The muzzle of each gun on the ride should glow blue while it spins at 110 rpm. This part ties the four barrels together at the front and spreads the light.

Barrels sit evenly on a 62 mm circle. Their front ends are 19.75 mm across and pass through; behind, they step up to 30 mm, and your part rests on those shoulders. A flat blue LED ring, 96 mm inside and 110 mm outside, is bonded to the rear face. A dark disc of 106 mm is bonded to the front. The glow should show round that disc and from the side.

A visitor may hang 200 N on it. A fixed wall runs alongside, 70 mm from the spin axis. Indoors, 200 a year.

The part has to conduct light and join four tubes, so I make it from solid blue acrylic, 15 mm thick. The LED ring shines into the back, and the light leaves in a band round the dark disc and, if it's matt, at the rim. Light that enters the flat back from air stays within 42° of the spin axis, so it meets the rim at 48° or more from square, and a glossy rim would reflect it back inside.

A diameter of 118 mm covers the LED ring, shows 6 mm beyond the disc and clears the fixed wall by 11 mm.

Four 20 mm holes on the 62 mm circle leave 0.25 mm on diameter for adhesive round the barrels. Between neighbouring holes 23.8 mm of material remains. If all 200 N came on one barrel, the pressure would be 200 / (19.75 × 15) = 0.7 MPa, which is slight for acrylic.

It's a flat disc with round holes, so laser cutting from sheet makes it without a tool. The laser leaves the rim glossy, so the rim is then sanded matt all round. It also leaves stress in the edges, which would craze under the adhesive, so the ring is annealed at 80 °C for 5 hours and cooled slowly before anything is bonded to it.

The part in CadQuery (millimetres):

```python
"""Muzzle ring."""

import cadquery as cq

MUZZLE_RING_T = 15

result = (
    cq.Workplane("XY")
    .circle(118 / 2)
    .polarArray(62 / 2, 0, 360, 4)
    .circle(20 / 2)
    .extrude(MUZZLE_RING_T)
)
```
